On the back of a laboratory refrigerator, isobutane at up to 15 bar must turn liquid on its way down through this part, in room air of up to 30 °C. From the cabinet's middle, rear face and floor, the gas arrives in an upright tube of 4.95 mm bore, open at the top, 245 mm right, 13 mm behind and 1,330 mm up; the liquid leaves into a drier with a 4.9 mm bore that opens to the rear, 163 mm left, 30 mm forward and 140 mm up. The part is carried by two level steel straps at 570 and 1,290 mm, 10.6 mm behind the cabinet, and bears 44 upright steel wires of 1.5 mm, 8 mm apart and reaching from 470 to 1,390 mm; a 14 mm plug 217 mm left and 1,245 mm up must stay within reach, and 3,000 are made a year.

A long path that never climbs again after its inlet is wanted in a thin layer behind the cabinet. One steel tube of 4.76 x 0.7 mm, about 5.6 m long, is bent into eleven level runs, with no joint between inlet and drier. Steel lets the wires and straps be resistance welded straight on to it; paint then keeps off rust.

The runs are 90 mm apart, from 1,380 down to 480 mm. At that pitch the second and the tenth lie exactly on the two straps. All 23 bends have the same 15 mm radius, so the bender needs one tool.

At the plug's height the return is on the right, so the nearest tube is over 40 mm away. The last run ends in line with the drier, drops and turns forward into it. Both ends lap 10 mm.

Pressure stress is 1.5 x 4.76 / (2 x 0.7) = 5 MPa.

The model, in CadQuery:

```python
"""Condenser tube.

Seen from the cabinet's front, x runs right from its middle; z runs up from the floor.
y runs back from the cabinet's front face, so its rear face is y = 580.
"""

import cadquery as cq

SIDES = (-1, 1)
LOOP = (4.76, 0.7, 15)
SOCKET = 10  # lap of the brazed joints
TAIL_X = (160, 245)
EVAP_X = 195
COND_Y, COND_X, COND_TOP, COND_PITCH, COND_RUNS = 593, 200, 1380, 90, 11
COND_LOW, RISER_TOP = COND_TOP - COND_PITCH * (COND_RUNS - 1), COND_TOP - 50
COIL_TURNS = 14.5
COIL_PITCH = 2.2
DRIER_AT, DRIER_L = (COIL_TURNS * COIL_PITCH - EVAP_X, 470, 140), 80


def serpentine(start, x, top, pitch, runs):
    """Corners (x, z) of level runs from the top down; the first begins at start and ends at x."""
    corners = [(s * x * (-1) ** k, top - k * pitch) for k in range(runs) for s in SIDES]
    return [(start, top), *corners[1:-1]]


COND_PATH = [
    (TAIL_X[1], COND_Y, RISER_TOP - SOCKET),
    *[(x, COND_Y, z) for x, z in serpentine(TAIL_X[1], -COND_X, COND_TOP, COND_PITCH, COND_RUNS)],
    (DRIER_AT[0], COND_Y, COND_LOW),
    (DRIER_AT[0], COND_Y, DRIER_AT[2]),
    (DRIER_AT[0], DRIER_AT[1] + DRIER_L - SOCKET, DRIER_AT[2]),
]


def elbows(corners, r):
    """A line through square corners, rounded to r."""
    points = [cq.Vector(*p) for p in corners]
    edges = []
    start = points[0]
    for before, corner, after in zip(points, points[1:], points[2:]):
        a, b = ((p - corner).normalized() * r for p in (before, after))
        edges.append(cq.Edge.makeLine(start, corner + a))
        edges.append(cq.Edge.makeTangentArc(corner + a, a * -1, corner + b))
        start = corner + b
    edges.append(cq.Edge.makeLine(start, points[-1]))
    return cq.Wire.assembleEdges(edges)


def tube(corners, d, wall, r):
    """Tube bent through the corners."""
    direction = cq.Vector(*corners[1]) - cq.Vector(*corners[0])
    return (
        cq.Workplane(cq.Plane(origin=corners[0], normal=direction))
        .circle(d / 2)
        .circle(d / 2 - wall)
        .sweep(cq.Workplane(obj=elbows(corners, r)), transition="transformed")
    )


result = tube(COND_PATH, *LOOP)
```
